- Holds both front arms of a folding drone open in flight and shut in the pouch.
- Datum: mid-plane x 0, nose −y, z up, millimetres.
- Arm roots: round, radius 6.3, turning about (±22, −36.5), z 41.2 to 53.
- Each root has two upright cams of 0.8 radius, centred 6.1 from the pivot. At either end of the 107.5° fold, one of them rests 10° past the point of the root that faces the mid-plane.
- Mounting: two bosses at (±9.2, −53), seat z 49.3, for 1.4 screws.
- It must press each arm on its stop without rattle, against 3.6 N mm from the motor, and let go under less than 2 N at the motor, 63 from the pivot.
- An antenna crosses at y −62.5.
- Three slots let air in through the floor below, within x ±5.9 and y −63.5 to −51.5.
- 200,000 a year.

Acetal bends repeatedly without cracking and slides well on the roots, and moulding puts both springs on one plate with two screws.

Each leaf is 13 mm long and 4.6 mm high, with a round nose of 1.1 mm radius. The free nose would sit 6.0 mm from the pivot and the cam's peak is at 6.9, so it lifts 0.9 mm. A plain 2.1 mm leaf would strain by 1.5 x 2.1 x 0.9 / 13² = 1.7%. Thinning it toward the tip spreads the bend and brings this to an estimated 1.2%.

At rest the nose is still lifted about 0.5 mm on the cam's flank, and that is what pushes the arm on its stop. The cost is that the leaf stays bent, and acetal held so can lose about half its force within months. New, it turns the arm toward its stop with about 23 N mm; the 11 or so then left still outdo the motor's 3.6. A rib across the 1.2 mm plate ties the leaves' roots together. Release is estimated at 0.9 N at the motor, still to be tested.

CAD program (CadQuery, mm):

```python
"""Front detent spring. x and y are the brief's; z = 0 is the plate's seat, at z 49.3 in the brief."""

import math
import cadquery as cq

DRAFT = 0.7
LEAF_DRAFT = 0.55
PIN_DRAFT = 0.6
CLEARANCE = 1.6
FRONT_PIVOT = (22, -36.5)
ROOT_R = 6.3
NOSE_R = 1.1
PRELOAD = 0.3
LEAF, LEAF_LENGTH, LEAF_HEIGHT, LEAF_BACK = (2.1, 1.3), 13, 4.6, 1.3  # thickness at root and tip; its face lies so far behind the nose's tip
SPRING_PLATE, SPRING_DEPTH, SPRING_WINDOW, SPRING_RIB = 1.2, 7.2, 3.2, (1.1, 3.6)  # the rib ties the leaves' roots together
FRONT_SPRING = (9.2, -53, 49.3)  # screw x, y and seat z


def tan(angle):
    return math.tan(math.radians(angle))


def spot(along, across):
    """A point so far along the leaf from the nose, and so far behind the nose's tip."""
    return FRONT_PIVOT[0] - ROOT_R + PRELOAD - across, FRONT_PIVOT[1] - along


def inset(corners, distance):
    """A clockwise polygon drawn smaller by distance, its corners kept sharp."""
    points = [cq.Vector(*c) for c in corners]
    moved = []
    for k, point in enumerate(points):
        before = (point - points[k - 1]).normalized()
        after = (points[(k + 1) % len(points)] - point).normalized()
        scale = distance / (1 + before.dot(after))
        moved.append((point.x + (before.y + after.y) * scale, point.y - (before.x + after.x) * scale))
    return moved


screw_x, screw_y, _ = FRONT_SPRING
root_thick, tip_thick = LEAF
heel = LEAF_LENGTH + SPRING_DEPTH - 1.8
leaf = [spot(-NOSE_R, NOSE_R), spot(NOSE_R, NOSE_R), spot(3, LEAF_BACK), spot(heel, LEAF_BACK), spot(heel, LEAF_BACK + 1.2),
        spot(LEAF_LENGTH + 2, LEAF_BACK + root_thick), spot(LEAF_LENGTH - 1, LEAF_BACK + root_thick), spot(-NOSE_R, LEAF_BACK + tip_thick - 0.2)]
edge = spot(LEAF_LENGTH, LEAF_BACK - 0.4)
half = max(edge[0], screw_x + 2.2)

# plate, with its window and screw holes
window = (
    cq.Workplane("XY", origin=(0, edge[1] - SPRING_DEPTH / 2 - 0.4, 0))
    .rect(2 * screw_x - 5, SPRING_WINDOW)
    .extrude(SPRING_PLATE)
    .edges("|Z")
    .fillet(1.5)
)
plate = (
    cq.Workplane("XY", origin=(0, edge[1] - SPRING_DEPTH / 2, 0))
    .rect(2 * half, SPRING_DEPTH)
    .extrude(SPRING_PLATE)
    .edges("|Z and <Y")
    .fillet(1.5)
    .edges("|Z and >Y")
    .fillet(0.3)
    .cut(window)
    .faces(">Z")
    .workplane(origin=(0, 0, 0))
    .pushPoints([(screw_x, screw_y), (-screw_x, screw_y)])
    .hole(CLEARANCE)
)

rib = (
    cq.Workplane("XY", origin=(0, edge[1] - SPRING_RIB[0] / 2, SPRING_PLATE))
    .rect(2 * edge[0] - 2.4, SPRING_RIB[0])
    .extrude(SPRING_RIB[1] - SPRING_PLATE, taper=DRAFT)
)

# one leaf with its round nose
nose_r = NOSE_R + 0.02
nose = cq.Solid.makeCone(
    nose_r + LEAF_HEIGHT * tan(PIN_DRAFT), nose_r, LEAF_HEIGHT, pnt=cq.Vector(*spot(0, NOSE_R))
)
arm = (
    cq.Workplane("XY")
    .polyline(leaf)
    .close()
    .workplane(offset=LEAF_HEIGHT)
    .polyline(inset(leaf, LEAF_HEIGHT * tan(LEAF_DRAFT)))
    .close()
    .loft(ruled=True)
    .union(cq.Workplane(obj=nose))
)

result = plate.union(rib).union(arm).union(arm.mirror("YZ"))
```
